A switch body must lock by itself when pushed onto its barrel, and come off when a finger swings a lever. This part is lock and lever in one. Datum: the cup's floor on which it turns, rearward positive; seen from the front.

- Guide wall 23.9 mm across; rear stop at 5.4 mm.
- Barrel tail 16.6 mm across, with three lugs to radius 10 mm, 7.6 (top), 6.6 and 6.6 mm wide, 120 degrees apart. Each has a slot 3.6 mm deep in its anticlockwise flank, from −0.3 to 2.1 mm, with a rear face sloping 10 degrees. 30 degree ramps on the lugs' ends push the lock aside.
- Spring, 3.6 mm across: acts 13.9 mm below the axis, 2.3 mm back, 4.5 mm left, pushing left with 3.3 to 10 N.
- Cup: radius 19 mm, with an opening 10.6 mm wide at 29 degrees left of the top and 20 degrees of travel.
- Pull 100 N; finger force at most 15 N.
- 100,000 a year.

The ring slides on glass-filled polyamide under spring load, so it is moulded in acetal, an unlike plastic with low friction.

Three wedges reach in from a ring 23.6 mm across. Their rear faces slope at 10 degrees to match the slots, shallow enough that a pull hardly turns them back. 100 N spread over about 12 mm² is 8 MPa. At the bore, 20 degrees of swing moves a wedge 2.9 mm, which clears the 2.6 mm that it reaches into the slot. The wedges' front corners are bevelled to meet the lugs' ramps.

The lever reaches radius 24 mm, 5 mm outside the cup. With 10 N from the spring, the finger needs about 6 N. It is cored from behind to even out the wall.

Below, an arm with a small peg holds the spring's end. The gate sits on the end of that arm, away from every sliding face.

CAD program (CadQuery, mm):

```python
"""Locking ring.

The origin is on the axis, 2.3 mm behind the cup's floor; z runs rearward, y up, and x to the left as seen from the front.
"""

from math import radians, tan
import cadquery as cq

DRAFT = 0.6
PLAY = 0.15  # a side, between mouldings that run in each other
PANEL_AT = -37.7
CUP_AT = -24.3
RING_AT = -20
TAIL_R = 8.3
LUG_R = 10
LUG_WIDTHS = (7.6, 6.6, 6.6)
HOOK_AT = 17.5
HOOK_W = 2.6
HOOK_SLOPE = tan(radians(10))
RAMP_SLOPE = tan(radians(30))
LEAD_IN = 0.6
CUP_FLOOR = 2
LEVER_W = 10.4
LEVER_R = 24
LEVER_ANGLE = -29
RING_FRONT, RING_REAR = RING_AT - CUP_AT - CUP_FLOOR, 2.9
RING_R, RING_SPLIT, LATCH_X, LATCH_Y = 11.8, -1, 4.5, -13.9  # the ring, the waist of its bore, and where the latch spring meets it
ARM_T, ARM_END = 2, LATCH_Y - 1.6  # the ring's arm for that spring


def level(z):
    return cq.Workplane("XY", origin=(0, 0, z))


def ring_teeth():
    # The spring drives three wedges under the lugs' hooks, and they draw the cup against the barrel
    hook = PANEL_AT + HOOK_AT - RING_AT
    teeth = cq.Workplane("XY")
    for i, width in enumerate(LUG_WIDTHS):
        tooth = (
            cq.Workplane("XZ", origin=(width / 2, 0, 0))
            .polyline([
                (LEAD_IN - HOOK_W, -RING_FRONT),
                (1.5, -RING_FRONT),
                (1.5, hook + 1.5 * HOOK_SLOPE),
                (-HOOK_W, hook - HOOK_W * HOOK_SLOPE),
                (-HOOK_W, LEAD_IN / RAMP_SLOPE - RING_FRONT),
            ])
            .close()
            .extrude(-RING_R)
        )
        teeth = teeth.add(tooth.rotate((0, 0, 0), (0, 0, 1), 120 * i))
    teeth = teeth.combine()
    tube = level(0).circle(RING_R - 0.5).circle(TAIL_R + PLAY).extrude(RING_REAR, both=True)
    return teeth.intersect(tube)


def ring_half(depth, step):
    outline = (
        cq.Sketch()
        .push([(0, (LEVER_R + 1) / 2)])
        .rect(LEVER_W - step, LEVER_R + 1)
        .reset()
        .circle(LEVER_R - step, mode="i")
        .vertices(">Y")
        .fillet(1)
        .reset()
    )
    lever = (
        level(0)
        .transformed(rotate=(0, 0, LEVER_ANGLE))
        .placeSketch(outline)
        .extrude(depth, taper=DRAFT)
    )
    arm = (  # arm for the latch spring
        level(0)
        .moveTo(LATCH_X, ARM_END)
        .rect(ARM_T, 6.4, centered=False)
        .extrude(depth, taper=DRAFT)
    )
    return level(0).circle(RING_R).extrude(depth, taper=DRAFT).union(lever).union(arm)


ring = ring_half(RING_REAR, 0).union(ring_half(-RING_FRONT, 0.15))
for end in ("<Z", ">Z"):
    ring = ring.edges(end).filter(lambda e: e.Center().y > RING_R).fillet(0.3)

ring = ring.union(
    cq.Workplane("YZ", origin=(LATCH_X + 0.5, LATCH_Y, 0)).circle(1.2).extrude(-2)
)

for end in (RING_REAR, -RING_FRONT):  # room for the lugs
    ring = ring.cut(
        level(RING_SPLIT).circle(LUG_R + 0.3).extrude(end - RING_SPLIT, taper=-DRAFT)
    )

ring = ring.union(ring_teeth())

ring = ring.cut(  # lever cored from behind
    level(RING_REAR)
    .transformed(rotate=(0, 0, LEVER_ANGLE))
    .center(0, (RING_R + LEVER_R) / 2 - 0.8)
    .placeSketch(
        cq.Sketch().rect(LEVER_W - 3, LEVER_R - RING_R - 2).vertices().fillet(1).reset()
    )
    .extrude(-3.5, taper=1)
)

result = ring
```
